A plastic hood closes the electrical room at the back of a robot's base, and the joint between them has to keep out jets and brief flooding.

Heights are from the floor, widths from the middle. The base has a milled face with an opening from -146 to 146 mm and from 14 to 172 mm high. The hood's flange covers -164 to 164 mm and 3 to 185 mm, round an opening from -143 to 143 mm and from 13 to 181.5 mm high. Six steel sleeves, 8 mm across, cross the joint at ±155 mm, at heights of 25, 95 and 165 mm. They hold the two faces 2 mm apart.

The flange is moulded and not perfectly flat. Oil mist and coolant get to the joint. The hood comes off for service and goes back on. 1,500 a year.

A moulded flange needs a seal that follows its unevenness under little force, so I choose closed-cell nitrile sponge, which also stands oil. It is 3 mm thick and works at 2 mm. Squeezed by a third, it still seals where the flange dips a few tenths.

The outside follows the flange and the inside follows the base's opening, with corners of 10 mm. This makes a frame 18 mm wide at the sides, 11 mm at the bottom and 13 mm at the top. Above its opening the hood's flange is only 3.5 mm wide, so just the outer 3.5 mm of the foam is squeezed there. That is the narrowest seal, and the first place to look in the flooding test. The six holes are 8 mm, the size of the sleeves. The least foam beside a hole is 5 mm, so each sleeve is ringed by seal.

The frame is cut in one piece with a steel-rule die. It has no joints in the corners, where a strip would leak first. Flooding is still to be tested.

CAD program (build123d, mm):

```python
"""Hood gasket, lying flat: x is the width from the middle, y the height from the floor."""

import math
from collections import namedtuple
from build123d import *

def box(u0, v0, u1, v1):
    return [(u0, v0), (u1, v0), (u1, v1), (u0, v1)]


OPENING_RADIUS = 10
FOAM = 3
LIMITER = (6.4, 8, 5)
BOX_TOP = 185
HOOD_SCREWS = [(y, z) for y in (-155, 155) for z in (25, 95, 165)]


def across(axis, level):
    """The sketch plane across an axis: (y, z) across X, (x, z) across Y, (x, y) across Z."""
    return {"X": Plane.YZ.offset(level), "Y": Plane.XZ.offset(-level), "Z": Plane.XY.offset(level)}[axis]


def spot(axis, at, level, way=1):
    """A place whose z points along the axis (way 1) or against it."""
    plane = across(axis, level)
    return Location(Plane(plane.from_local_coords(at), plane.x_dir, getattr(Axis, axis).direction * way))


def outline(points, radius=0):
    """A polygon with round corners: one radius, a list of them, or a third number in a point."""
    radii = radius if isinstance(radius, list) else [p[2] if len(p) > 2 else radius for p in points]
    corners, edges = [], []
    for k, r in enumerate(radii):
        before, here, after = (Vector(*points[(k + i) % len(points)][:2]) for i in (-1, 0, 1))
        a, b = (before - here).normalized(), (after - here).normalized()
        half = math.radians(a.get_angle(b)) / 2
        corners.append((here + a * (r / math.tan(half)), here + (a + b).normalized() * (r / math.sin(half) - r), here + b * (r / math.tan(half))) if r else (here,))
    for corner, following in zip(corners, corners[1:] + corners[:1]):
        if len(corner) > 1:
            edges.append(Edge.make_three_point_arc(*corner))
        edges.append(Edge.make_line(corner[-1], following[0]))
    return Face(Wire(edges))


def slab(axis, face, start, end, mode=Mode.ADD):
    extrude(across(axis, start) * face, end - start, dir=getattr(Axis, axis).direction, mode=mode)


def rounds(axis, places, d, start, end, mode=Mode.ADD):
    with Locations(*[spot(axis, at, (start + end) / 2) for at in places]):
        Cylinder(d / 2, abs(end - start), mode=mode)


def holes(axis, places, d, start, end):
    rounds(axis, places, d, start, end, Mode.SUBTRACT)


HOOD_FLANGE = box(-164, 3, 164, BOX_TOP)
Gasket = namedtuple("Gasket", "thick edge opening holes")
HOOD_GASKET = Gasket(FOAM, (HOOD_FLANGE, 6), (box(-146, 14, 146, BOX_TOP - 13), OPENING_RADIUS), [(LIMITER[1], HOOD_SCREWS)])
gasket = HOOD_GASKET

with BuildPart() as sheet:
    slab("Z", outline(*gasket.edge), 0, gasket.thick)
    slab("Z", outline(*gasket.opening), 0, gasket.thick, Mode.SUBTRACT)
    for d, places in gasket.holes:
        holes("Z", places, d, 0, gasket.thick)

result = sheet.part
```
